We need a stand-off between the wrist of a small robot arm and the rod that keeps its tool level. The wrist has a flat horn, 14 mm across, with an M3 screw standing out of it. Measured from the horn's face, the rod's inner face runs at 8 mm. The rod's eye opens 10.4 mm wide there, and 2.5 mm further in sits a ball bearing: bore 3, inner ring 6.2 mm outside, outer ring from 10.4 mm. A lock nut beyond the bearing pulls everything together at 0.2 N m.

The rod must turn freely and must not creep off its bearing toward the wrist. It carries about 5 N. The wrist is printed with this face upright, so it can't grow the stand-off itself. One per arm, 200 arms a year, used indoors.

Turned aluminium would do, but a small PETG print is enough for 5 N and comes off the same machines as the wrist.

The bush has two steps. The body is 12 mm across and 7.5 mm long. It ends 0.5 mm short of the rod, and being wider than the eye's 10.4 mm opening, it keeps the rod from creeping off. A boss 6.4 mm across goes 3 mm further, through the opening to the bearing, and touches only the inner ring. The bore is 3.2 mm, close enough to place the screw, with a 0.4 mm lead-in at the wrist's end.

The nut's 0.2 N m pulls with about 330 N, which presses the boss with 330 / 22 = 15 MPa. So it is printed solid, and upright, with the layers square to the pressure. PETG may creep a little under that; the lock nut then still holds its place on the thread.

The part in CadQuery (millimetres):

```python
"""Horn bush. Stands the front rod off the wrist's horn."""

import cadquery as cq

GAP = 0.5  # between links that pass each other
LEAD = 0.4  # lead-in of bores, and edge break on the bed
M3_PIN = 3.2  # holes that place a rod's pin
ROD_BOSS_D, ROD_BOSS_H = 6.4, 3  # bosses that bear on an inner ring only
KEEPER_D = 12  # faces that keep a rod from sliding off its bearing
BELL_IN = 14
BELL_T = 6
BELL_OUT = BELL_IN + BELL_T
FRONT_ROD_Y = BELL_OUT + GAP
WRIST_HALF = 12.5

body = FRONT_ROD_Y - GAP - WRIST_HALF
bush = (
    cq.Workplane("XY")
    .circle(KEEPER_D / 2)
    .extrude(body)
    .faces(">Z")
    .workplane()
    .circle(ROD_BOSS_D / 2)
    .extrude(ROD_BOSS_H)
    .faces(">Z")
    .workplane()
    .hole(M3_PIN)
    .faces("<Z")
    .edges()
    .chamfer(LEAD)
)

result = bush
```
